- Needed: 30,000 a year, one per pipe fitting.
- It clicks as a nut tightens, resists loosening and finally stops the nut. Datum: the face of the body's 25 mm collar, on the nut's axis.
- Body: neck 18.2 mm across from 0 to 3 mm, then a 19 mm bead and an M19 thread, over which the ring is pushed on by hand. It must stay on when the nut is off.
- Two opposite keys stand on the neck: 3.2 mm wide at 8.5 mm radius, 60° flanks, tops at 10.1 mm radius, 1.7 mm long, tapering 10° a side.
- Nut: 1.5 mm pitch. Its rim must stop at 3 mm.
- Fourteen teeth on that rim, inner faces at 11.7 to 11.8 mm radius; their tips stand 0.5 mm from the datum at the stop. They must first touch the ring 0.6 mm earlier.
- About 0.1 N m per click.
- Dry, acid fumes, up to 150 °C.

The ring must flex at every click and survive acid fumes, so it is moulded in ETFE, which is tough and springy. The hoop is 22.8 mm outside, 1.6 mm thick and 3 mm long, which sets the nut's stop.

Two lugs reach 12.2 mm radius, about 0.4 mm into the teeth's path. Bending strain is about 2.1 × 0.8 × 0.8 / 10.6² = 1.2%. The lugs are 1.1 mm long, so the teeth meet them 0.6 mm before the stop. Their flanks are 55° for tightening and 65° against loosening.

Two inside flats, 18.4 mm apart, snap 0.3 mm a side behind the bead, and a lead-in helps them over the thread. The key notches are cut into these flats, 45° from the lugs, where the oval hoop hardly moves. They are blind, so the ring seats one way round only.

The mould parts at the lugs' face, and its core forms bore and notches.

The model, in CadQuery:

```python
"""Click ring."""

import math

import cadquery as cq

FINE_DRAFT = 0.6
PLAY = 0.3
NECK_D = 18.2
KEY_CIRCLE, KEY_W, KEY_H, KEY_L = 17, 3.2, 1.6, 1.8  # two keys on the neck stop the ring turning
KEY_FLANK, KEY_TAPER = 60, 10  # they taper to find its notches
THREAD_D = 19
TOOTH_L = 2.5
CLICK_D, CLICK_T = 22.8, 3
CLICK_BORE, CLICK_AF, CLICK_LEAD = THREAD_D + 0.6, NECK_D + 0.2, 0.5  # its flats snap 0.3 behind the bead
LUGS, LUG_CIRCLE, LUG_W, LUG_H = 2, 22.4, 1.6, 1
LUG_RAMP, LUG_BACK = 55, 65  # steeper against loosening
LUG_TURN = -45  # from the keys, which then lie where the oval hoop doesn't move
RESERVE = 0.6  # the nut's travel from its teeth's first touch on the lugs to the stop
LUG_L = CLICK_T - TOOTH_L + RESERVE


def trapezoid(width, height, ramp, back):
    """Outline with its base on the y axis, narrowing towards +x."""
    return cq.Wire.makePolygon(
        [
            cq.Vector(0, -width / 2, 0),
            cq.Vector(height, -width / 2 + height / math.tan(math.radians(back)), 0),
            cq.Vector(height, width / 2 - height / math.tan(math.radians(ramp)), 0),
            cq.Vector(0, width / 2, 0),
        ],
        close=True,
    )


def keys(play=0):
    """The two keys on the neck or, with play, their notches in the click ring."""
    outline = trapezoid(KEY_W + play, KEY_H + play / 2, KEY_FLANK, KEY_FLANK)
    return (
        cq.Workplane("XY")
        .polarArray(KEY_CIRCLE / 2, 0, 360, 2)
        .eachpoint(lambda loc: outline.moved(loc), True)
        .extrude(KEY_L + play, taper=KEY_TAPER)
    )


def click_room():
    """Inside of the click ring: a bore with two flats and their lead-in. The notches are blind, so it seats one way round only."""
    flare = CLICK_T * math.tan(math.radians(FINE_DRAFT))  # the bore is to size at the top
    flats = (
        cq.Workplane("XY")
        .rect(CLICK_AF + 2 * flare, CLICK_D)
        .extrude(CLICK_T, taper=FINE_DRAFT)
    )
    lead = cq.Workplane(obj=cq.Solid.makeCone(CLICK_AF / 2 + CLICK_LEAD, CLICK_AF / 2, CLICK_LEAD))
    return (
        cq.Workplane("XY")
        .circle(CLICK_BORE / 2 + flare)
        .extrude(CLICK_T, taper=FINE_DRAFT)
        .intersect(flats)
        .union(lead)
        .union(keys(PLAY))
    )


ring = cq.Workplane("XY").circle(CLICK_D / 2).extrude(CLICK_T, taper=FINE_DRAFT)

# Lugs, on the collar's side
lug = trapezoid(LUG_W, LUG_H, LUG_RAMP, LUG_BACK)
lugs = (
    cq.Workplane("XY")
    .polarArray(LUG_CIRCLE / 2, LUG_TURN, 360, LUGS)
    .eachpoint(lambda loc: lug.moved(loc), True)
    .extrude(LUG_L, taper=FINE_DRAFT)
)

result = ring.union(lugs).cut(click_room())
```
